In a micro servo's third reduction stage, a wheel must take 0.3 N·m at stall from an 11-tooth steel pinion (module 0.2, shifted 0.36) at 5.6 mm centres, 4:1, and hand it to the hardened pinion it is fixed on. Heights count from that pinion's shoulder: its stub, ten hardened teeth turned to Ø3.18, rises to 1.3; the driving pinion spans −0.4 to 1.2; a stop for the stub's end lies at 1.45. The output shaft stands 6.0 from the wheel's axis, with a Ø2.5 neck between faces at −0.3 and 1.5 and R0.5 fillets at both. Two more wheels in the servo can share the tooth form; this one is needed 10,000 times a year, and runs in grease.

A ratio of 4:1 gives 44 teeth. Standard centres would be 5.5, so a shift of 0.17 with the pinion's 0.36 fills the extra 0.1. The tip comes to Ø9.27 and passes the neck with 0.12 to spare.

Since three wheels can share this form, they are cut from one drawn phosphor bronze rod; here the lathe bores, chamfers and parts off. Stall puts 0.3 / 0.00448 = 67 N on the teeth. I make the wheel 1.2 thick, the full overlap with the driving pinion, and even so the roots come close to yield at stall. That is acceptable only as a short overload.

The bore is a plain Ø3.1. The hardened stub is 0.08 larger and cuts its own keys as it is pressed in, for which the bore's mouth has a 0.1 chamfer: at Ø3.3 it takes the stub in with 0.06 a side, where a sharp mouth would be 0.08 too small. The program finds that edge as the hole in the face at height 0, not as the smallest arc there: that is a tooth root of about R0.11, which would lose 0.1 at its end. A ring of Ø3.8 rises 0.1 round the bore, level with the stub's end. The tooth ends are chamfered, to stay clear of the neck's fillets.

The model, in CadQuery:

```python
"""Wheel C. The ends of its teeth are chamfered, to pass the fillets of the output's neck."""

from math import acos, cos, pi, radians, sin, tan
import cadquery as cq

BREAK = 0.1


class Gear:
    def __init__(self, module, teeth, shift, backlash, pressure_angle=20):
        self.module = module
        self.teeth = teeth
        self.shift = shift
        self.backlash = backlash
        self.pressure_angle = pressure_angle

    @property
    def pitch_d(self):
        return self.module * self.teeth

    @property
    def tip_d(self):
        return self.pitch_d + 2 * self.module * (1 + self.shift)

    @property
    def root_d(self):
        return self.tip_d - 4.5 * self.module


WHEEL = Gear(0.2, 44, 0.17, 0.005)
WHEEL_C_T = 1.2
HUB_D = 3.8  # a low ring on wheel C, round the stub
PROUD = 0.1  # the stub's end is a ground thrust face: it stands so far above the wheel's teeth, and the ring rises level with it
WHEEL_C_BORE_D = 3.1


def gear_outline(gear):
    """Involute teeth with round roots, one of them on +X; each flank is an arc through three points of the involute."""
    angle = radians(gear.pressure_angle)
    base_r, root_r, tip_r = gear.pitch_d / 2 * cos(angle), gear.root_d / 2, gear.tip_d / 2
    thickness = gear.module * (pi / 2 + 2 * gear.shift * tan(angle)) - gear.backlash
    fillet_r = root_r + gear.module / 4
    middle_r = 0.55 * fillet_r + 0.45 * tip_r

    def flank(r, side, tooth):
        roll = acos(base_r / r)
        turn = side * (thickness / gear.pitch_d + tan(angle) - angle - tan(roll) + roll) + 2 * pi * tooth / gear.teeth
        return r * cos(turn), r * sin(turn)

    def tip_middle(tooth):
        turn = 2 * pi * tooth / gear.teeth
        return tip_r * cos(turn), tip_r * sin(turn)

    def root_middle(tooth):
        turn = 2 * pi * (tooth + 0.5) / gear.teeth
        return root_r * cos(turn), root_r * sin(turn)

    outline = cq.Workplane("XY").moveTo(*flank(fillet_r, -1, 0))
    for tooth in range(gear.teeth):
        outline = (
            outline.threePointArc(flank(middle_r, -1, tooth), flank(tip_r, -1, tooth))
            .threePointArc(tip_middle(tooth), flank(tip_r, 1, tooth))
            .threePointArc(flank(middle_r, 1, tooth), flank(fillet_r, 1, tooth))
            .threePointArc(root_middle(tooth), flank(fillet_r, -1, tooth + 1))
        )
    return outline.close()


tip_r = WHEEL.tip_d / 2
wheel = gear_outline(WHEEL).extrude(WHEEL_C_T)
for z, way in ((0, 1), (WHEEL_C_T, -1)):
    wheel = wheel.cut(
        cq.Workplane("XZ")
        .polyline([(tip_r - BREAK, z), (tip_r + BREAK, z), (tip_r + BREAK, z + way * 2 * BREAK)])
        .close()
        .revolve(360, (0, 0), (0, 1))
    )
wheel = (
    wheel.union(cq.Workplane("XY").circle(HUB_D / 2).extrude(WHEEL_C_T + PROUD))
    .faces(">Z")
    .workplane(origin=(0, 0, 0))
    .hole(WHEEL_C_BORE_D)
)
# The bore's mouth, where the stub enters
wheel = wheel.faces("<Z").edges(cq.selectors.NearestToPointSelector((0, 0, 0))).chamfer(BREAK)

result = wheel
```
